For the forearm's roll joint in a surgical arm, design the ring that holds its bearings. Along the roll axis, a matched pair of 50 × 65 × 7 mm angular contact bearings lies from 8 to 22 mm. A clamp ring seats at 22 mm. Four M4 screws at (±21, ±32.5) mm come from the opposite side and pass through housing and ring into the forearm's frame. Two 3 mm dowels at (14.5, 34.5) and (−14.5, −34.5) place the ring. The turning flange behind has its face at 3.5 mm and a groove 4 mm deep, in which a 6 × 12 mm pin at (0, 38.5) mm stops the joint at up to 26 N·m. Inside the forearm's skin there is 92 mm across. The forearm hangs on this joint with up to 70 N·m of tilt. Fifty are needed yearly.

Everything here is round except the hole pattern, so the housing is a turned ring of 6061 with its holes drilled afterwards. It is 88 mm across, which leaves 2 mm to the skin all round.

The bearing bore is 65.03 mm, so that the outer rings slide in and are bonded. It is 13.97 mm deep for a 14 mm pair: the clamp ring nips the bearings by 0.03 mm and still seats on the housing. A matched pair may be up to 0.5 mm under size, and would then lie loose under the ring. So each pair is measured, and its housing's front faced down until the outer rings stand 0.03 mm proud. A 61 mm lip gives the rings a shoulder 2 mm wide.

The back face at 4.5 mm clears the turning flange by 1 mm. The M4 heads are sunk 4.5 mm into it, so they clear the flange too.

The stop pin sits 7.5 mm deep. At 26 N·m it takes 26 / 0.0385 = 675 N. With its overhang of 2.75 mm the pressure at the hole's mouth is 675 / 45 × (4 + 6 × 2.75 / 7.5) = 93 MPa, well under 6061's yield.

The model, in FreeCAD:

```python
"""Forearm housing."""

import math
import FreeCAD as App
import Part
from FreeCAD import Vector

CLEAR = {2.5: 2.9, 3: 3.4, 4: 4.5, 5: 5.5, 6: 6.6}  # ISO 273
COUNTERBORE = {2.5: 5, 3: 6, 4: 7.5, 5: 9.5, 6: 11}
LEAD_IN = 0.5
SLIP = 0.05
BOND = 0.03  # on the diameter of a seat that takes retaining compound
SEATED_NIP = 0.03  # how far a matched pair's outer rings stand proud of the housing on axes 3 and 5, whose clamp rings carry a link and seat on their housings; a housing is faced down to suit a pair that is under size


def bearing(bore, outside, width):
    land = int(0.3 * (outside - bore))
    return {"w": width, "bonded": outside + BOND, "lip": outside - land}


B5 = bearing(50, 65, 7)  # angular contact ball bearing 71810, 50 x 65 x 7, matched back to back
STOPS = {"Small": {"pin": 6}}  # a bonded pin
SMALL_PIN_D = 3
STOP_SEAT = 7.5
ROLL5 = {"b": B5, "seat": 8, "back": 4.5, "flange_d": 88, "posts": (21, 32.5), "dowel": (14.5, 34.5)}
DRIVES = {"forearm roll": {"stop": (38.5, 90), "pad": "Small"}}


def polar(r, angle):
    return r * math.cos(math.radians(angle)), r * math.sin(math.radians(angle))


def turned(profile):
    """Revolves corners (radius, z) about Z; a third number chamfers that corner."""
    points = []
    for before, corner, after in zip([profile[-1], *profile], profile, [*profile[1:], profile[0]]):
        here = Vector(corner[0], 0, corner[1])
        if len(corner) > 2:
            for other in (before, after):
                along = Vector(other[0], 0, other[1]) - here
                along.normalize()
                points.append(here + along * corner[2])
        else:
            points.append(here)
    face = Part.Face(Part.makePolygon([*points, points[0]]))
    return face.revolve(Vector(0, 0, 0), Vector(0, 0, 1), 360)


UP = Vector(0, 0, 1)
DOWN = Vector(0, 0, -1)


def at(points, z):
    return [Vector(x, y, z) for x, y in points]


def holes(shape, spots, way, *steps):
    """Drills into a face, with way pointing out of it."""
    return shape.cut([Part.makeCylinder(d / 2, depth, spot, way * -1) for spot in spots for d, depth in steps])


def counterbored(shape, spots, way, m, depth, sink):
    return holes(shape, spots, way, (CLEAR[m], depth), (COUNTERBORE[m], sink))


def stop_hole(shape, joint, face, way, depth):
    return holes(shape, at([stop_pin(joint)], face), way, (STOPS[DRIVES[joint]["pad"]]["pin"] + SLIP, depth))


def stop_pin(joint):
    return polar(*DRIVES[joint]["stop"])


def roll_dowels(roll):
    """Two dowels pass from the housing through the clamp ring, one into each half of the frame."""
    return [(k * roll["dowel"][0], k * roll["dowel"][1]) for k in (1, -1)]


def roll_posts(roll):
    return [(i * roll["posts"][0], k * roll["posts"][1]) for i in (-1, 1) for k in (-1, 1)]


def roll_face(roll):
    """The front of a roll joint's bearing pair."""
    return roll["seat"] + 2 * roll["b"]["w"]


def forearm_housing_profile():
    back, seat, outer = ROLL5["back"], ROLL5["seat"], ROLL5["flange_d"] / 2
    face = roll_face(ROLL5) - SEATED_NIP
    return [(B5["lip"] / 2, back), (outer, back, LEAD_IN), (outer, face, LEAD_IN),
            (B5["bonded"] / 2, face, LEAD_IN), (B5["bonded"] / 2, seat), (B5["lip"] / 2, seat)]


part = turned(forearm_housing_profile())
part = counterbored(part, at(roll_posts(ROLL5), ROLL5["back"]), DOWN, 4, 20, 4.5)
part = holes(part, at(roll_dowels(ROLL5), roll_face(ROLL5) - SEATED_NIP), UP, (SMALL_PIN_D, 6.5))
part = stop_hole(part, "forearm roll", ROLL5["back"], DOWN, STOP_SEAT + 0.5)

result = part.removeSplitter()
Part.show(result)
```
